Design the link that takes torque from a hydraulic motor's orbiting rotor to its output shaft, and also carries the valve disc round. Distances run from the middle of the shaft's socket, on the shaft's axis.

- Shaft socket: 12-tooth involute spline, module 2.5, 25°, 28 to 35.6 mm diameter, with 3.9 mm tooth spaces and 12 mm of full-depth teeth. Its flat floor is 13 mm ahead.
- Rotor: same spline, 11.15 mm thick, centred 58.1 mm behind and 3.5 mm off axis, between plates with 35 mm bores.
- Manifold: 25 mm hole, 74.5 to 88.3 mm behind.
- Valve disc: 12 mm bore, 5 mm long, 93.3 mm behind and 5.62 mm off axis on the rotor's side.
- Cover: flat stop 98.2 mm behind, in a 25 mm recess.

The torque is 223 N·m either way, at up to 570 rpm. Oil at -25 to 90 °C flows along the link. Yearly need: 10,000.

The two splines sit 3.5 mm out of line over 58.1 mm, so the link leans atan(3.5 / 58.1) = 3.45°. Straight teeth would bear on their ends. I crown the flanks to a 35 mm radius, which puts contact 35 × tan 3.45° = 2.1 mm from the middle, well inside both heads.

The rear head is only 8.8 mm wide, so its leaning tips miss the plates.

The 22 mm waist lies below the 23.25 mm tooth roots, which lets the hob run out. Torsion there is 16 × 223,000 / (π × 22³) = 107 MPa. That waist could not swing in the manifold's 25 mm hole, so the link thins to a 10 mm stem.

The ground 11.92 mm nose is barrelled to tilt in the disc's bore. Both ends are coned to lie flat on their stops, with 1.3 mm of float.

It is turned from 20MnCr5 bar, hobbed and case-hardened, for hard flanks on a tough core.

The model, in build123d:

```python
"""Drive link, upright about Z: z = 0 is the middle of its front spline, and the shaft's floor lies toward +Z.

REAR_Z, FLOOR_Z, PIVOT_Z and the plates' places are measured from the motor's mounting face, 71 mm ahead of that middle.
"""

from math import acos, atan, cos, degrees, radians, sin, tan
from build123d import *

REAR_Z = -112
FLOOR_Z = -58
WEAR_T = 11.5
STATOR_T = 11.2
FACE_LAYER_T = 2.8
CHANNEL_T = 4
TRANSFER_T = 3
RING_T = 7.5
CHANNEL_LAYERS = 2
OIL_FILM = 0.04
WEAR_Z = REAR_Z - WEAR_T
STATOR_Z = WEAR_Z - STATOR_T
PORT_PLATE_Z = STATOR_Z - FACE_LAYER_T
TRANSFER_Z = PORT_PLATE_Z - CHANNEL_LAYERS * CHANNEL_T - TRANSFER_T
VALVE_PLATE_Z = TRANSFER_Z - CHANNEL_LAYERS * CHANNEL_T - FACE_LAYER_T
RING_Z = VALVE_PLATE_Z - RING_T
OFFSET = 3.5
WEB_T = 5
LINK_SPLINE, LINK_D, LINK_ROOT_D, LINK_TOOTH, LINK_FILLET = (12, 2.5, 25), 34.5, 23.25, 3.6, 1.3
CROWN_R, CROWN_REACH = 35, 6.5  # barrelled flanks: as the link leans, they bear well inside their ends
LINK_FRONT_W, LINK_REAR_W, LINK_WAIST_D, STEM_D, NOSE_D, BUTTON_D = 12, 8.8, 22, 10, 12, 10
PIVOT_Z = -71
LEAN = atan(OFFSET / (PIVOT_Z - STATOR_Z - STATOR_T / 2))
THROW = (PIVOT_Z - RING_Z - WEB_T / 2) * tan(LEAN)
LINK_FRONT_Z, LINK_REAR_Z, NOSE_Z = FLOOR_Z - PIVOT_Z - 0.7, -OFFSET / sin(LEAN), -THROW / sin(LEAN)


def link_head(middle, width):
    half = [(LINK_WAIST_D / 2, width / 2), (LINK_D / 2 - 0.3, width / 2 - 0.8), (LINK_D / 2, 1.5)]
    return [*[(r, middle + z) for r, z in half], *[(r, middle - z) for r, z in half[::-1]]]


FRONT_HEAD, REAR_HEAD = link_head(0, LINK_FRONT_W), link_head(LINK_REAR_Z, LINK_REAR_W)
LINK_FRONT = [(0, LINK_FRONT_Z), (BUTTON_D / 2, LINK_FRONT_Z - BUTTON_D / 2 * tan(LEAN)), (*FRONT_HEAD[0], 1), *FRONT_HEAD[1:5],
              (*FRONT_HEAD[5], 1), (*REAR_HEAD[0], 1), *REAR_HEAD[1:3]]
LINK_REAR = [*REAR_HEAD[3:], (STEM_D / 2, LINK_REAR_Z - LINK_REAR_W / 2, 2), (STEM_D / 2, NOSE_Z + 5)]
LINK_NOSE = [(NOSE_D / 2 - 0.25, NOSE_Z + 3), (NOSE_D / 2 - OIL_FILM, NOSE_Z + 0.4), (NOSE_D / 2 - OIL_FILM, NOSE_Z - 0.4),
             (NOSE_D / 2 - 0.25, NOSE_Z - 3), (STEM_D / 2, NOSE_Z - 4), (0, NOSE_Z - 4 - STEM_D / 2 * tan(LEAN))]


def polar(radius, angle):
    return radius * cos(radians(angle)), radius * sin(radians(angle))


def revolved(*corners):
    """A solid about Z from corners (radius, z) or (radius, z, fillet)."""
    with BuildPart() as solid:
        with BuildSketch(Plane.XZ) as half:
            Polygon(*[c[:2] for c in corners], align=None)
            for r, z, radius in (c for c in corners if len(c) == 3):
                fillet(half.vertices().sort_by_distance((r, z, 0))[0], radius)
        revolve(axis=Axis.Z)
    return solid.part


def spline_section(teeth, module, pressure_angle, tooth, root_d, tip_d, root_fillet=0):
    """An involute spline whose teeth are that thick on the pitch circle."""
    pitch_r = module * teeth / 2
    base_r = pitch_r * cos(radians(pressure_angle))

    def involute(r):
        angle = acos(base_r / r)
        return tan(angle) - angle

    left = [polar(r, degrees(tooth / 2 / pitch_r + involute(pitch_r) - involute(r))) for r in (max(base_r, root_d / 2), pitch_r, tip_d / 2)]
    right = [(x, -y) for x, y in left]
    with BuildSketch() as one:
        with BuildLine():
            ThreePointArc(right)
            ThreePointArc(right[2], (tip_d / 2, 0), left[2])
            ThreePointArc(left[::-1])
            Polyline(left[0], (0, 0), right[0])
        make_face()
    with BuildSketch() as section:
        Circle(root_d / 2)
        with PolarLocations(0, teeth, 180 / teeth):
            add(one.sketch)
        if root_fillet:
            fillet(section.vertices().sort_by_distance((0, 0, 0))[:2 * teeth], root_fillet)
    return section.sketch


with BuildPart() as teeth:
    for z in (-CROWN_REACH, 0, CROWN_REACH):
        relief = z ** 2 / CROWN_R
        with BuildSketch(Plane.XY.offset(z)):
            add(spline_section(*LINK_SPLINE, LINK_TOOTH - relief, LINK_ROOT_D, LINK_D + 0.5 - relief, LINK_FILLET))
    loft()
gaps = Cylinder(LINK_D, 2 * CROWN_REACH) - teeth.part
with BuildPart() as link:
    add(revolved(*LINK_FRONT, *LINK_REAR, *LINK_NOSE))
    with Locations((0, 0, 0), (0, 0, LINK_REAR_Z)):
        add(gaps, mode=Mode.SUBTRACT)

result = link.part
```
